The gland closes the rod end of a hydraulic cylinder and guides its 40 mm chromed rod. With the tube's end face as datum, the tube is 122 mm outside and 90 mm in bore, and has twelve M8 threads on a 106 mm circle. Two 12 mm oil ports, opposite each other, are centred 47 mm inside the tube and must stay open.

Pressure reaches 350 bar before a burst disc opens. The rod moves at up to about 0.3 m/s. It needs a 10 mm wide guide ring, a 40 × 48 × 6 mm seal and a 40 × 48 × 4 mm wiper. A rubber bellows is clamped on outside, over a 60 mm diameter. Make 800 a year.

At 350 bar the oil pushes the gland out with 35 × 5,105 mm² = 179 kN, or 15 kN for each M8. Twelve grade 12.9 screws hold that with preload to spare. They go through a 16 mm flange as wide as the tube.

I turn the gland from thick-walled ductile iron tube, which cuts easily and saves boring from solid. The rod never rubs on the iron: the bore is 40.3 mm and a guide ring carries the rod.

The body enters the tube by 35 mm and so ends 6 mm short of the ports' edges. An O-ring on it seals the tube. A groove 4 mm wide would hold only the 3 mm ring, which 350 bar can squeeze into the gap round the body. So the groove is 5.4 mm wide, and also takes a split PTFE back-up ring, 1.4 mm thick, on the flange's side. Inside, from the oil outward, come the guide, the seal and the wiper, so the guide runs in oil and the seal is kept from dirt. The wiper sits in a 60 mm collar, 14 mm long, which also takes the bellows' cuff.

CAD program (build123d, mm):

```python
"""Gland. z runs along the rod from the cylinder's rear pivot, so the tube's end face is at z = 545."""

import math
from collections import namedtuple
from build123d import *

LEAD_IN = 1
EDGE = 0.5
PILOT_PLAY = 0.06
GROOVE = (2.4, 4)
BACK_UP = 1.4  # the back-up ring, between the O-ring and the groove's flank toward the flange
CLEAR = {3: 3.4, 4: 4.5, 5: 5.5, 6: 6.6, 8: 9, 10: 11, 12: 13.5, 16: 17.5, 20: 22, 24: 26}
BORE_D = 90
ROD_D = 40
TUBE_Z = (140, 545)
TUBE_R = (54, 61)
PORT_Z = 498
GLAND_BOLTS, GLAND_THICK = (106, 12, 8), 16
GUIDE_WIDTH = 10


def up(z, x=0, y=0):
    return Plane((x, y, z), (1, 0, 0), (0, 0, 1))


def polar(radius, angle):
    return radius * math.cos(math.radians(angle)), radius * math.sin(math.radians(angle))


def ring(circle, count, _thread=None, start=None):
    """A bolt circle; it straddles x unless a start is given."""
    return [polar(circle / 2, (180 / count if start is None else start) + k * 360 / count) for k in range(count)]


def oblong(u0, u1, v0, v1, radius=0):
    return [(u0, v0, radius), (u1, v0, radius), (u1, v1, radius), (u0, v1, radius)]


CENTRE = [(0, 0)]


def outline(corners, inset=0):
    """A face through corners (u, v), (u, v, radius) or (u, v, -chamfer), drawn smaller all round by inset."""
    points = [Vector(c[0], c[1]) for c in corners]
    sense = math.copysign(1, sum(a.cross(b).Z for a, b in zip(points, points[1:] + points[:1])))
    bends = []
    for k, corner in enumerate(corners):
        come, go = (points[k] - points[k - 1]).normalized(), (points[(k + 1) % len(points)] - points[k]).normalized()
        turn = math.atan2(come.cross(go).Z, come.dot(go))
        inward = Vector(-(come + go).Y, (come + go).X).normalized() * sense
        tip, convex = points[k] + inward * (inset / math.cos(turn / 2)), math.copysign(1, turn * sense)
        if len(corner) > 2 and corner[2] < 0:
            bends += [(p, p, p) for p in (tip + come * corner[2], tip - go * corner[2])]
            continue
        radius = max(corner[2] - inset * convex, 1) if len(corner) > 2 and corner[2] else 0
        leg = radius * abs(math.tan(turn / 2))
        bends.append((tip - come * leg, tip + inward * (convex * radius * (1 / math.cos(turn / 2) - 1)), tip + go * leg))
    with BuildLine(mode=Mode.PRIVATE) as rim:
        for k, (start, middle, end) in enumerate(bends):
            if (start - bends[k - 1][2]).length > 1e-4:
                Line(bends[k - 1][2], start)
            if (end - start).length > 1e-4:
                ThreePointArc(start, middle, end)
    return Face(rim.wire())


def prism(corners, on, depth, mode=Mode.ADD):
    """Extrudes an outline from a plane, along its normal."""
    return extrude(on * outline(corners), depth, on.z_dir, mode=mode)


def spin(profile, on=Plane.XY, mode=Mode.ADD):
    """Revolves corners (radius, height) or (radius, height, fillet) about a plane's normal."""
    return revolve(Plane(on.origin, on.x_dir, -on.y_dir) * outline(profile), Axis(on.origin, on.z_dir), mode=mode)


def sleeve(bore, outside, z0, z1, on=Plane.XY, mode=Mode.ADD):
    return spin(oblong(bore / 2, outside / 2, z0, z1), on, mode)


def chamfered(profile, size=EDGE):
    """A turned profile with a lead-in on every square outside corner."""
    points, out = [Vector(*p) for p in profile], []
    sense = sum(a.cross(b).Z for a, b in zip(points, points[1:] + points[:1]))
    for k, p in enumerate(points):
        come, go = p - points[k - 1], points[(k + 1) % len(points)] - p
        square = p.X > 0 and come.cross(go).Z * sense > 0 and abs(come.dot(go)) < 1e-6 and min(come.length, go.length) > 2.5 * size
        out += [p - come.normalized() * size, p + go.normalized() * size] if square else [p]
    return [(p.X, p.Y) for p in out]


def stepped(start, *steps, bore=0):
    """The profile of a shaft from its steps (diameter, where it ends)."""
    heights = [start, *(end for _, end in steps)]
    return [(bore / 2, start), *((d / 2, z) for k, (d, _) in enumerate(steps) for z in heights[k:k + 2]), (bore / 2, heights[-1])]


Cut = namedtuple("Cut", "kind name on points d depth cored pitch", defaults=(0, 0))


def drilled(name, on, d, depth, points=CENTRE):
    return Cut("drill", name, on, points, d, depth)


def tap_drill(cut):
    """Diameter and depth of the hole under a thread."""
    return round(cut.d - cut.pitch + 0.001, 1) - 0.1 * (cut.pitch == 1.75), cut.depth + 2 * cut.pitch


def machine(cuts):
    """Takes the machined features out of the piece that is being built."""
    for cut in cuts:
        r, depth = cut.d / 2, cut.depth
        if cut.kind == "flat":
            prism(cut.points, cut.on, depth + 1, Mode.SUBTRACT)
            continue
        if cut.kind == "keyseat":
            prism(oblong(-r, r, cut.points[0][1] - r, cut.points[1][1] + r, r), cut.on, depth, Mode.SUBTRACT)
            continue
        core, drill_depth = tap_drill(cut)
        with BuildPart(mode=Mode.PRIVATE) as tool:
            spin({"seat": oblong(0, r, 0, depth), "deep bore": oblong(0, r, 0, depth), "groove": oblong(0, r, 0, depth),
                  "bore": [(0, 0), (r, 0), (r, depth - LEAD_IN), (r + LEAD_IN + 0.5, depth + 0.5), (0, depth + 0.5)],
                  "drill": oblong(0, r, -depth, 0), "blind": [(0, 0), (r, 0), (r, -depth), (r / 10, -depth - 0.55 * r), (0, -depth - 0.55 * r)],
                  "back face": oblong(cut.cored / 2, r, -depth, 0), "ring face": oblong(cut.cored / 2, r, 0, depth), "inner face": oblong(0, r, -depth, 0), "boss face": oblong(0, r, -depth, 0),
                  "ream": [(0, 0), (r, 0), (r, -depth), (r - 0.15, -depth), (r - 0.15, -depth - 2), (0, -depth - 2)],
                  "tap": [(0, 0), (r, 0), (r, -depth), (core / 2, -depth), (core / 2, -drill_depth), (0, -drill_depth)]}[cut.kind])
        add([cut.on * Pos(*point) * tool.part for point in cut.points], mode=Mode.SUBTRACT)


def ring_groove(d, z):
    """Floor diameter and flanks of an O-ring's groove in a spigot for a bore of d."""
    return d - 2 * GROOVE[0], z - GROOVE[1] / 2, z + GROOVE[1] / 2


def grooved(floor, z0, z1):
    sleeve(floor, floor + 20, z0, z1, mode=Mode.SUBTRACT)


GLAND_FACE = TUBE_Z[1] + GLAND_THICK
GLAND = chamfered(stepped(PORT_Z + 12, (BORE_D - PILOT_PLAY, TUBE_Z[1]), (2 * TUBE_R[1], GLAND_FACE), (60, GLAND_FACE + 14), bore=ROD_D + 0.3), LEAD_IN)
GLAND_GROOVE, ROD_GUIDE, ROD_SEAL_GROOVE, WIPER_GROOVE = ring_groove(BORE_D, 526), (ROD_D + 5, 532, 532 + GUIDE_WIDTH), (48, 548, 554), (48, 567, 571)
GLAND_CUTS = [drilled("screw holes", up(GLAND_FACE), CLEAR[8], GLAND_THICK + 1, ring(*GLAND_BOLTS))]

with BuildPart() as gland:
    spin(GLAND)
    grooved(*GLAND_GROOVE[:2], GLAND_GROOVE[2] + BACK_UP)
    for groove in (ROD_GUIDE, ROD_SEAL_GROOVE, WIPER_GROOVE):
        sleeve(0, *groove, mode=Mode.SUBTRACT)
    machine(GLAND_CUTS)

result = gland.part
```
